The front camera's housing is an aluminium tube, 126 mm square with 2 mm walls. It needs a back that closes it and hangs it on the front wall of the electronics box. Positions are from the camera's axis, across and up.

The wall has M4 threads at ±68/−36 and ±68/32 mm, to be reached from the front with the tube in place. Two cables pass at 0/−20 mm through a grommet that needs 20 mm. Inside the tube four posts, 10 mm across with M4 threads, stand at ±47/±47 mm and are screwed on from behind. Between this part and the wall a foam seal is squeezed to 2 mm. It runs round the cable hole and takes in the wall screws, from −42 to 38 mm in height, so the post screws lie outside it.

A scanner on the housing weighs 50 N, 52 mm ahead of the wall side. Water drips on all of it. One per robot, twelve a year.

The tube is to be tight at its back for good, so it is welded on, and the plate is 6061-T6, laser-cut flat.

The scanner tips the housing with 50 N × 52 mm = 2.6 N m. The upper and lower screws are 68 mm apart, so the upper two pull with about 19 N each. Strength is no issue; the thickness comes from the post screws. Their heads would not fit in the 2 mm gap, so they are countersunk from behind. An M4 head needs 2.2 mm, and 3 mm leaves some metal under it. These four 4.5 mm holes lie outside the foam seal, though, and past bare heads water would creep into the tube. So each screw goes in with sealant all round under its head, which keeps the back tight; a screw that has been out gets fresh sealant.

The main outline matches the tube, 126 mm square. Two wings, 88 mm high, widen it to 148 mm and carry the wall screws. These stand 5 mm outside the tube, which just lets a 7.6 mm screw head and its driver pass. The 1.2 mm left beside the head has no room for a weld bead of some 2 mm, so the tube is welded from inside, all round, before the posts go in. The cable hole is a plain 20 mm.

The model, in build123d:

```python
"""Camera back plate."""

from build123d import *

CLEAR = {3: 3.4, 4: 4.5, 5: 5.5, 6: 6.6}  # ISO 273 medium
SINK = 2.24  # ISO 10642 head, times the thread
POCKET_CORNER = 10
CAMERA_W = 126
CAMERA_WALL = 2
CAMERA_SCREW = 47
CAMERA_BACK_W, CAMERA_BACK_T, CAMERA_EARS = 148, 3, [(x, z) for x in (-68, 68) for z in (-36, 32)]
CAMERA_WAY = (0, -20, 20)  # cable hole into the electronics box
DOWN = (Align.CENTER, Align.CENTER, Align.MAX)


def windows(spans, corner=POCKET_CORNER, mode=Mode.SUBTRACT):
    for x0, x1, y0, y1 in spans:
        with Locations(((x0 + x1) / 2, (y0 + y1) / 2)):
            RectangleRounded(x1 - x0, y1 - y0, min(corner, (y1 - y0) / 3), mode=mode)


def circles(points, d):
    with Locations(*points):
        Circle(d / 2, mode=Mode.SUBTRACT)


def bored(places, d, depth):
    with Locations(*places):
        Cylinder(d / 2, depth, align=DOWN, mode=Mode.SUBTRACT)


def sunk(places, d, depth):
    bored(places, CLEAR[d], depth)
    with Locations(*places):
        Cone(0, SINK * d / 2, SINK * d / 2, align=DOWN, mode=Mode.SUBTRACT)


def on(points, z, down=False):
    return [Pos(x, y, z) * Rot(180 * down, 0, 0) for x, y in points]


def both(*points):
    return [(side * x, y) for side in (-1, 1) for x, y in points]


CAMERA_SCREWS = both((CAMERA_SCREW, CAMERA_SCREW), (CAMERA_SCREW, -CAMERA_SCREW))

with BuildPart() as part:
    with BuildSketch():
        RectangleRounded(CAMERA_W, CAMERA_W, CAMERA_WALL)
        windows([(-CAMERA_BACK_W / 2, CAMERA_BACK_W / 2, CAMERA_EARS[0][1] - 10, CAMERA_EARS[1][1] + 10)], 3, Mode.ADD)
        circles(CAMERA_EARS, CLEAR[4])
        circles([CAMERA_WAY[:2]], CAMERA_WAY[2])
    extrude(amount=CAMERA_BACK_T)
    sunk(on(CAMERA_SCREWS, 0, True), 4, CAMERA_BACK_T)  # outside the foam seal, so these screws go in with sealant under their heads

result = part.part
```
